We need a rocking arm that joins a drive wheel and a front caster to a delivery robot's base. Datum: the floor under the wheel axle, y rearward, z up.

- Axle: 15 mm with flats 12 apart, level, at z 82.5. A cap with two M6 threads at y ±15 clamps it from above.
- Pivot: 10 mm shoulder bolt at y -74, z 59, in flanged bushes of 12 outside and 1 mm flange, between cheeks 32.2 apart.
- Caster: M10 × 20 stem at y -160, seat at z 88. Its 75 mm twin wheel, 44 wide overall with 5 mm edge radii, trails by 20 and swivels fully.
- Spring: 25 mm outside, 45 N, on z 104 at y -128.
- Rubber buffers, 18 × 5 mm: one inside the spring, one at y 38 on z 69.

The base plate's underside is at z 88, open above the axle and from y -181 to -89. Braking puts 300 N on the caster and 220 N on the wheel, whose centre is 62 mm outboard. Indoors, wet floors; 400 a year.

The caster seat is above the pivot, so the arm must be cranked. I mill it from 30 × 60 mm 6061-T6 bar, 222 mm long. The 30 mm width plus two bush flanges leaves 0.2 mm of play between the cheeks.

The riser's underside slopes at 45°, which clears the swivelling caster wheel by about 3 mm at its closest. The nose is 20 mm thick, enough thread for the whole caster stem.

A groove 13.4 wide and 2.5 deep takes the axle on its lower flat, so it can't turn. Two 6.6 mm holes let the cap's screws come from below. Shallow round seats, 25.5 and 18.5 mm, locate the spring and rear buffer. The tail steps down to z 70 to give that buffer its travel.

The nose is weakest under the spring seat, 16 mm thick. With the caster swivelled forward, 300 N × 50 mm over 1,280 mm³ gives 12 MPa. The threads and bores set the size, not strength.

CAD program (CadQuery, mm):

```python
"""Swing arm. A cranked rocker; its origin is on the floor under the axle. The groove takes the axle by its flat, the nose the caster's stem."""

import cadquery as cq

ENDS = (-1, 1)  # its front, then its rear
PLATE_Z = 88
WHEEL_D = 165
AXLE_FLATS = 12
AXLE_Z, AXLE_GROOVE = WHEEL_D / 2, 13.4
ARM_W = 30
ARM_LOW = 48
ARM_H = 60
PIVOT_Y = -74
PIVOT_Z = 59
ARM_NOSE, ARM_RISER, ARM_STEP, ARM_TAIL, BAR_TOP, TAIL_TOP, ARM_TOP = -172, (-130, -94), 24, 50, 79, 70, ARM_LOW + ARM_H
CAP_SCREW = 15
SPRING_Y = -128
SPRING_D = 25
SPRING_Z = ARM_TOP - 4
BUFFER_SEATS = ((SPRING_Y, SPRING_Z, SPRING_D + 0.5), (38, TAIL_TOP - 1, 18.5))
FRONT_CASTER = -160


def holes(d, places, z0, z1):
    return cq.Workplane("XY", origin=(0, 0, z0)).pushPoints(places).circle(d / 2).extrude(z1 - z0)


front, back = ARM_RISER
foot = front + PLATE_Z - ARM_LOW  # the riser slopes at 45 degrees, clear of the caster
groove_z = AXLE_Z - AXLE_FLATS / 2

arm = (
    cq.Workplane("YZ")
    .polyline([(foot, ARM_LOW), (ARM_TAIL, ARM_LOW), (ARM_TAIL, TAIL_TOP), (ARM_STEP, TAIL_TOP), (ARM_STEP, BAR_TOP), (back, BAR_TOP),
               (back, ARM_TOP), (ARM_NOSE, ARM_TOP), (ARM_NOSE, PLATE_Z), (front, PLATE_Z)])
    .close()
    .extrude(ARM_W / 2, both=True)
    .cut(cq.Workplane("YZ", origin=(0, PIVOT_Y, PIVOT_Z)).circle(12 / 2).extrude(ARM_W / 2, both=True))
    .edges("%CIRCLE")
    .chamfer(0.4)
)
arm = (
    arm.cut(
        cq.Workplane("XY", origin=(0, 0, groove_z))
        .box(ARM_W, AXLE_GROOVE, BAR_TOP - groove_z, centered=(True, True, False))
    )
    .cut(holes(6.6, [(0, e * CAP_SCREW) for e in ENDS], ARM_LOW, BAR_TOP))
    .cut(holes(10, [(0, FRONT_CASTER)], PLATE_Z, ARM_TOP))
)
for y, z, d in BUFFER_SEATS:
    arm = arm.cut(holes(d, [(0, y)], z, ARM_TOP))

result = arm
```
